When a sample guard shuts, a bar behind its hinge rises and closes both poles of a 3,000 V output. This part holds the fixed side. Datum: hinge axis, bar level.

- Four spring leaves, 7 mm wide at the root, seated 5.5 mm up, each on one M3 × 8 screw 84 mm behind, 24 and 38 mm either side. Their tips reach forward to 50 mm and are lifted with 1.7 N each, 53 mm behind.
- Microswitch, 5.3 mm thick, its back 61.5 mm behind, on two M3 × 12 screws 13 mm apart, 5.1 mm up.
- The bar: 84 mm wide, sweeping down from level, 60.3 mm from the axis at most. Ahead of 43 mm it is under 63 mm wide. Its rear corners have a 4 mm radius, and a notch 24 mm wide in the middle of its rear edge, with its floor 1.5 mm below the axis, makes room for the switch.

It can hang from two bosses on the hinge's own moulding, 39.5 mm either side, 6.5 mm behind, mouths 2.5 mm below. A block under the deck, central and 70 mm behind, ends 10.5 mm up. All three take 2.9 × 16 mm screws from below. 300 a year.

The leaves must meet contacts that swing on the hinge, so the carrier hangs from the moulding that holds the hinge. Two legs run forward to its bosses, and the third screw steadies the rear under the deck.

It is milled from flame-retardant polycarbonate, which insulates; a mould would not pay at 300 a year. The legs are 88 mm apart and leave the bar 2 mm each side. The block starts 61.5 mm behind the hinge, 1.2 mm beyond the bar's sweep. The inside corners there have a 5.5 mm radius for the cutter.

Each leaf lies in a 7.2 mm slot between walls 5 mm high. With 0.1 mm play each side, one screw is enough to keep it straight.

The legs are 8 mm thick, which leaves 8 mm of each 16 mm screw to bite. The block is 21 mm tall, so its hole is counterbored 13 mm from below to leave the same 8 mm. The M3 threads are blind and 9 mm deep, enough for the leaf and switch screws.

CAD program (OpenSCAD, mm):

```openscad
// Contact carrier. Holds the four bridge leaves, each between walls, and the interlock switch; its legs hang on the hinge's moulding, its rear on the block under the deck (the cleat).

$fn = 96;
eps = 0.01;

BLOCK = 16;
M3_CLEAR = 3.4;
// blind threads
M3_DRILL = 2.5;
M3_DEPTH = 9;
RUN_OUT = 2;
SIDES = [-1, 1];
BOSS_X = 39.5;
BLOCK_BOSS_Y = 6.5;
MILL_R = 5.5;
BRIDGE_AT = [31, 53];
LEAF_ROOT = 7;
LEAF_PITCH = 14;
LEAF_Z = 5.5;
LEAF_SCREW_Y = 84;
CARRIER_W = [88, 102];
CARRIER_Y = [61.5, 89];
CARRIER_Z = [-10.5, 10.5];
LEG_W = 9;
LEG_T = 8;
LEG_BEND = 36;
CARRIER_CLEAT_Y = 70;
HEAD_BORE = 6.5;
SWITCH_PITCH = 13;
SWITCH_FLOOR = -1.5;
LEVER_AT = [-8.3, 5.3];
LEVER = [13, 0.3, 3.6];
// degrees; it trips at 9
LEVER_STROKE = 24;
LEVER_PRESS = 19;
SWITCH_Z = SWITCH_FLOOR + LEVER_AT[1] + LEVER[1] / 2 + LEVER[0] * sin(LEVER_STROKE - LEVER_PRESS);
LEAF_XS = [for (k = SIDES, side = SIDES) side * (BRIDGE_AT[0] + k * LEAF_PITCH / 2)];

// A rectangle about x = 0, from y0 to y1.
module span(width, y0, y1) {
    translate([-width / 2, y0]) square([width, y1 - y0]);
}

// An M3 hole that goes down from z = 0, with the tap drill's run-out under it.
module blind_thread() {
    translate([0, 0, -M3_DEPTH]) cylinder(d = 3, h = M3_DEPTH + eps);
    translate([0, 0, -M3_DEPTH - RUN_OUT]) cylinder(d = M3_DRILL, h = RUN_OUT + eps);
}

CARRIER_BOSSES = [for (side = SIDES) [side * BOSS_X, BLOCK_BOSS_Y, CARRIER_Z[0] + LEG_T]];
BEAK = BRIDGE_AT[1] - LEAF_SCREW_Y;

module carrier_outline() {
    inner = CARRIER_W[0] / 2;
    outer = CARRIER_W[1] / 2;
    toe = BLOCK_BOSS_Y - LEG_W / 2;
    half = [
        [inner, CARRIER_Y[0]],
        [inner, LEG_BEND],
        [BOSS_X - LEG_W / 2, toe],
        [BOSS_X + LEG_W / 2, toe],
        [outer, LEG_BEND],
        [outer, CARRIER_Y[1]]
    ];
    // the mill rounds the inner corners only
    offset(r = -MILL_R) offset(delta = MILL_R)
        polygon(concat(half, [for (i = [len(half) - 1 : -1 : 0]) [-half[i][0], half[i][1]]]));
}

module carrier() {
    height = CARRIER_Z[1] - CARRIER_Z[0];
    difference() {
        translate([0, 0, CARRIER_Z[0]])
            linear_extrude(height) carrier_outline();

        // legs, thinner than the body
        translate([0, 0, CARRIER_Z[0] + LEG_T])
            linear_extrude(BLOCK) span(CARRIER_W[1] + 2 * eps, 0, CARRIER_Y[0]);

        // leaf seats
        for (x = LEAF_XS)
            translate([x, LEAF_SCREW_Y, LEAF_Z]) {
                translate([-(LEAF_ROOT + 0.2) / 2, BEAK, 0])
                    cube([LEAF_ROOT + 0.2, -2 * BEAK, BLOCK]);
                blind_thread();
            }

        // leg screws
        for (p = CARRIER_BOSSES)
            translate([p[0], p[1], p[2] - LEG_T - eps])
                cylinder(d = M3_CLEAR, h = LEG_T + 2 * eps);

        // cleat screw, its head sunk from below
        translate([0, CARRIER_CLEAT_Y, CARRIER_Z[0] - eps]) {
            cylinder(d = M3_CLEAR, h = height + 2 * eps);
            cylinder(d = HEAD_BORE, h = height - LEG_T + eps);
        }

        // switch screws
        for (side = SIDES)
            translate([side * SWITCH_PITCH / 2, CARRIER_Y[0], SWITCH_Z])
                rotate([90, 0, 0]) blind_thread();
    }
}

carrier();
```
